Closes the open outer side of a robot's drive wheel against grass and paint, and gives the wheel its face.

- Datum: the wheel's axis, z outward from the wheel's inner face.
- It seats on the rim's end at z = 49, between radii 90 and 92.6. A rubber lip of 93.7 mm inner radius surrounds it up to z = 51.
- Three seats in the wheel at z = 17, radius 80, 120 degrees apart. A 4.2 mm tapping screw comes through each from behind and stands 10 mm proud.
- The axle screw's head reaches z = 38 and must be reachable with the cover on.
- A snap-in cap closes that opening: 33 mm collar, 40 mm flange, barbs that catch 6 mm below its seat. It must be possible to prise it off.
- Full sun, hosing, knocks from kerbs.
- 4,000 a year.

Sun and knocks point to ASA, moulded with a 2.5 mm wall.

The face is a dish, 9 mm deep, with six raised spokes, short and long in turn. They stiffen the thin wall without thick sections. The brim has a 93.5 mm radius, sits on the rim's end and stays 0.2 mm inside the rubber lip.

Three bosses reach 35 mm down to the wheel's seats, so the screws come from behind. Their 3.4 mm pilot holes taper and run through to the face.

In the middle, a 33 mm sleeve gives access to the axle screw. Its lower edge, 6 mm under the boss's top, is what the cap's barbs catch. A notch 7 mm wide and 1.2 mm deep beside it takes a screwdriver blade.

The gate stands on a flat sunk 0.5 mm into the brim, so its stub can't touch the rubber lip.

CAD program (CadQuery, mm):

```python
"""Wheel cover."""

import math
import cadquery as cq

THIN = 2.5  # small mouldings
GATE_SINK = 0.5  # sinks the gate's mark where a round edge lies close in a bore
PILOT = 3.3
BOSS_D = 8.6
WHEEL_W = 51
TYRE_R, WHEEL_RIM_R = 97, 93
FACE_Z, DISH_Z, DISH_R, BRIM_R = 53, 44, 60, 84
SPOKE_ENDS = (47, 38)  # radii at which short and long spokes begin to drop
TRIM_SCREW_R, TRIM_FOOT_Z = 80, 17
HUB_CAP_D, HUB_CAP_HOLE, HUB_CAP_SLEEVE = 40, 33, 6
PRY_W = 7
PRY_H = 1.2


def tan(degrees):
    return math.tan(math.radians(degrees))


def polar(radius, degrees):
    return radius * math.cos(math.radians(degrees)), radius * math.sin(math.radians(degrees))


def pegs(points, z, d, h, angle=0.5):
    """Drafted bosses or core pins along z: d across at the height z, narrowing toward z + h (widening, if angle is negative)."""
    peg = cq.Solid.makeCone(d / 2, d / 2 - abs(h) * tan(angle), abs(h), cq.Vector(0, 0, 0), cq.Vector(0, 0, h))
    return (
        cq.Workplane("XY", origin=(0, 0, z))
        .pushPoints(points)
        .eachpoint(lambda loc: peg.moved(loc), useLocalCoordinates=True)
    )


def turned(profile):
    """The solid that the profile (radius, z) sweeps about the z axis."""
    return cq.Workplane("XZ").polyline(profile).close().revolve(360, (0, 0, 0), (0, 1, 0))


def spoke(width, end, foot, inset=0):
    """A spoke along x with drafted sides, dropping to the dish inside the radius end."""
    inner, outer = 20, BRIM_R + 4

    def half_width(x):
        return 8 + (width - 8) * (x - inner) / (outer - inner)

    def ramp(x):
        run, rise = 13, FACE_Z - DISH_Z
        return FACE_Z + (x - end) * rise / run - inset * math.hypot(run, rise) / run

    # the sides run past both ends, which the side view then trims
    a, b = inner - 10, outer + 10
    sides = (
        cq.Workplane("XY", origin=(0, 0, foot))
        .polyline([(a, -half_width(a)), (b, -half_width(b)), (b, half_width(b)), (a, half_width(a))])
        .close()
        .offset2D((FACE_Z - foot) * tan(18) - inset, "intersection")
        .extrude(FACE_Z - inset - foot, taper=18)
    )
    a, b = inner + inset, outer - inset
    side_view = (
        cq.Workplane("XZ")
        .polyline([(a, 0), (b, 0), (b, ramp(b)), (a, ramp(a))])
        .close()
        .extrude(60, both=True)
    )
    body = sides.intersect(side_view)
    if not inset:
        body = body.edges().filter(lambda e: e.BoundingBox().zmax > foot + 1).fillet(2)
    return body


def trim_body(inset=0):
    """The wheel cover: a dish with a boss in the middle and six raised spokes, short and long in turn."""
    foot, face, dish = DISH_Z - 10, FACE_Z - inset, DISH_Z - inset
    boss = HUB_CAP_D / 2 + 0.5 - inset
    body = turned([
        (0, foot),
        (WHEEL_RIM_R + 0.5 - inset, foot),
        (WHEEL_RIM_R + 0.5 - inset, face - 1),
        (WHEEL_RIM_R - 0.5 - inset, face),
        (BRIM_R + inset / 5, face),
        (DISH_R + inset / 5, dish),
        (boss + 3.5, dish),
        (boss, face - 3),
        (0, face - 3),
    ])
    for k, end in enumerate(SPOKE_ENDS):
        arm = spoke(16 + 3 * k, end, foot, inset)
        for i in range(3):
            body = body.union(arm.rotate((0, 0, 0), (0, 0, 1), 60 * k + 120 * i))
    return body


TRIM_SCREWS = [polar(TRIM_SCREW_R, 120 * k) for k in range(3)]

cover = trim_body().cut(trim_body(THIN))
cover = cover.cut(
    turned([(WHEEL_RIM_R - 4, 0), (TYRE_R, 0), (TYRE_R, WHEEL_W - 2), (WHEEL_RIM_R - 4, WHEEL_W - 2)])
)  # sits on the rim
cover = cover.union(pegs(TRIM_SCREWS, FACE_Z - 1, BOSS_D + 0.2, TRIM_FOOT_Z + 1 - FACE_Z))
cover = cover.cut(pegs(TRIM_SCREWS, TRIM_FOOT_Z, PILOT + 0.1, WHEEL_W))

# sleeve that the hub cap snaps behind
sleeve_z = FACE_Z - 3 - HUB_CAP_SLEEVE
cover = cover.union(pegs([(0, 0)], sleeve_z, HUB_CAP_HOLE + 3, HUB_CAP_SLEEVE - 1, -1))
cover = cover.cut(pegs([(0, 0)], sleeve_z, HUB_CAP_HOLE, HUB_CAP_SLEEVE + 1, -0.5))

# a blade goes under the hub cap here
pry_slot = (
    cq.Workplane("XY")
    .box(6, PRY_W, PRY_H, centered=(False, True, False))
    .translate((HUB_CAP_HOLE / 2 + 1.3, 0, FACE_Z - 3 - PRY_H))
    .rotate((0, 0, 0), (0, 0, 1), 30)
)
cover = cover.cut(pry_slot)

# flat for the gate on the round edge
gate_r = WHEEL_RIM_R + 0.5
cover = cover.cut(cq.Workplane("XY", origin=(0, gate_r, WHEEL_W)).box(gate_r, 2 * GATE_SINK, 10))

result = cover
```
